A thin fairing surrounds the tail boom of an unmanned helicopter, and this former carries its rear part on the boom; 40 are needed a year. The boom here is a 50 mm tube, while the fairing, 2.3 mm thick, is about 107 mm wide and 127 mm high outside, with its top 56 mm above the tube's axis, rounded corners and a slight taper towards the tail. The fairing is bonded to the former with a 0.15 mm glue line, the former may slide on the tube with 0.15 mm of play all round, and it carries only air loads and handling, from -20 to 50 °C.

The former has to match a rounded outline that tapers along its width, for 40 pieces a year. Printed PA12 follows that surface directly, with no mould and no hand fitting.

It has three elements, each about 3 mm thick: a rim 20 mm wide for the fairing, a flat web at the front, and a hub 20 mm long round the tube. The width gives the glue joint enough area to hold without screws, and keeps the former square to the boom. The web joins rim and hub at one end only, so the rest is open and the loose powder falls out.

The bore is 50.3 mm, so the former can slide on the tube as the fairing grows and shrinks, and the rim lies 0.15 mm inside the fairing, which leaves the glue line all round. With light loads there is no reason for ribs.

The part in CadQuery (millimetres):

```python
"""Rear former."""

import math
import cadquery as cq


def tan(a):
    return math.tan(math.radians(a))


WALL = 2.3
DRAFT = 3.0
BOOM_ROWS = [
    (1180, 872, 1098, 79, 47, 68, 88, 30),
    (1300, 894, 1092, 73, 43, 54, 54, 28),
    (1600, 927, 1082, 64, 40, 44, 46, 26),
    (1900, 945, 1076, 55, 38, 28, 30, 24),
    (2120, 962, 1076, 49, 37, 16, 16, 22),
    (2230, 970, 1074, 45, 35, 14, 14, 22),
    (2305, 988, 1064, 35, 32, 14, 14, 20),
]


def row_at(rows, x):
    """The row at any station, on curves that pass through the given rows and never overshoot them."""
    rates = [[(v - u) / (b[0] - a[0]) for u, v in zip(a, b)] for a, b in zip(rows, rows[1:])]
    slopes = [rates[0], *([2 * p * q / (p + q) if p * q > 0 else 0 for p, q in zip(a, b)] for a, b in zip(rates, rates[1:])), rates[-1]]
    k = min(sum(r[0] <= x for r in rows), len(rows) - 1) - 1
    h = rows[k + 1][0] - rows[k][0]
    t = (x - rows[k][0]) / h
    return [(1 + 2 * t) * (1 - t) ** 2 * a + t * (1 - t) ** 2 * h * p + t * t * (3 - 2 * t) * b + t * t * (t - 1) * h * q
            for a, b, p, q in zip(rows[k], rows[k + 1], slopes[k], slopes[k + 1])]


def stations(rows, step):
    count = round((rows[-1][0] - rows[0][0]) / step)
    return [row_at(rows, rows[0][0] + (rows[-1][0] - rows[0][0]) * i / count) for i in range(count + 1)]


def faired(polygon, per_span=3):
    """Points on the quadratic spline that a control polygon of (y, z) guides."""
    mids = [polygon[0], *(((a[0] + b[0]) / 2, (a[1] + b[1]) / 2) for a, b in zip(polygon[1:-2], polygon[2:-1])), polygon[-1]]
    return [tuple((1 - t) ** 2 * a[i] + 2 * t * (1 - t) * c[i] + t * t * b[i] for i in (0, 1))
            for a, c, b in zip(mids, polygon[1:-1], mids[1:]) for t in (k / per_span for k in range(per_span))] + [polygon[-1]]


def hull_section(x, keel, crown, shoulder, bilge, ry, rz, rb, per_span=3):
    """The left half of a station, from the crown round to the keel."""
    drop = lambda y: y * tan(DRAFT)
    top, side = crown - drop(shoulder), crown - drop(shoulder) - rz - keel - drop(bilge) - rb
    flat, floor = shoulder - ry, bilge - rb
    polygon = [(-6, crown + drop(6)), (0.45 * flat, crown - drop(0.45 * flat)), (0.85 * flat, crown - drop(0.85 * flat)),
               (shoulder - 0.58 * ry, crown - drop(shoulder - 0.58 * ry)), (shoulder, top - 0.58 * rz), (shoulder, top - rz - 0.15 * side),
               (shoulder - 0.35 * (shoulder - bilge), top - rz - 0.55 * side), (bilge + 0.12 * (shoulder - bilge), top - rz - 0.92 * side),
               (bilge, keel + drop(bilge) + 0.58 * rb), (bilge - 0.58 * rb, keel + drop(bilge - 0.58 * rb)),
               (0.85 * floor, keel + drop(0.85 * floor)), (0.45 * floor, keel + drop(0.45 * floor)), (-6, keel - drop(6))]
    return [cq.Vector(x, -y, z) for y, z in faired(polygon, per_span)]


def lofted(grid, inset):
    """A solid through the stations of a grid, its surface moved in by the inset."""
    wires = []
    for i, row in enumerate(grid):
        before, after, points = grid[max(i - 1, 0)], grid[min(i + 1, len(grid) - 1)], []
        for k, p in enumerate(row):
            a, b = p - row[max(k - 1, 0)], row[min(k + 1, len(row) - 1)] - p
            along = (a * b.Length ** 2 + b * a.Length ** 2 if a.Length and b.Length else a + b).normalized()
            inward, run = cq.Vector(0, -along.z, along.y), after[k] - before[k]
            points.append(p + inward * (inset * math.hypot(1, run.dot(inward) / run.x)))
        wires.append(cq.Wire.assembleEdges([
            cq.Edge.makeSpline(points, parameters=list(range(len(points)))),
            cq.Edge.makeLine(points[-1], points[0]),
        ]))
    return cq.Solid.makeLoft(wires)


def boom_body(inset):
    return lofted([hull_section(*r) for r in stations(BOOM_ROWS, 50)], inset)


BOOM_Z = 1020
TAIL_TUBE = (50, 2, 1840, 2490)
FORMERS_X, FORMER_WIDTH, FORMER_WALL, GLUE_LINE = (1550, 1960), 20, 3, 0.15


def skin_slice(start, end, inset):
    """Both halves of the boom's fairing between two stations, solid, about the boom's axis at the first."""
    left = cq.Workplane("YZ", origin=(start, 0, BOOM_Z)).center(-100, 0).rect(200, 400).extrude(end - start)
    half = cq.Workplane(obj=boom_body(inset)).intersect(left)
    return half.mirror("XZ", union=True).translate((-start, 0, -BOOM_Z))


x = FORMERS_X[1]
width = FORMER_WIDTH
tube_d = TAIL_TUBE[0]

pocket = skin_slice(x + FORMER_WALL, x + width + 1, WALL + GLUE_LINE + FORMER_WALL).translate((FORMER_WALL, 0, 0))

result = (
    skin_slice(x, x + width, WALL + GLUE_LINE)
    .cut(pocket)
    .union(cq.Workplane("YZ").circle(tube_d / 2 + FORMER_WALL).extrude(width))
    .cut(cq.Workplane("YZ").circle(tube_d / 2 + GLUE_LINE).extrude(2 * width, both=True))
)
```
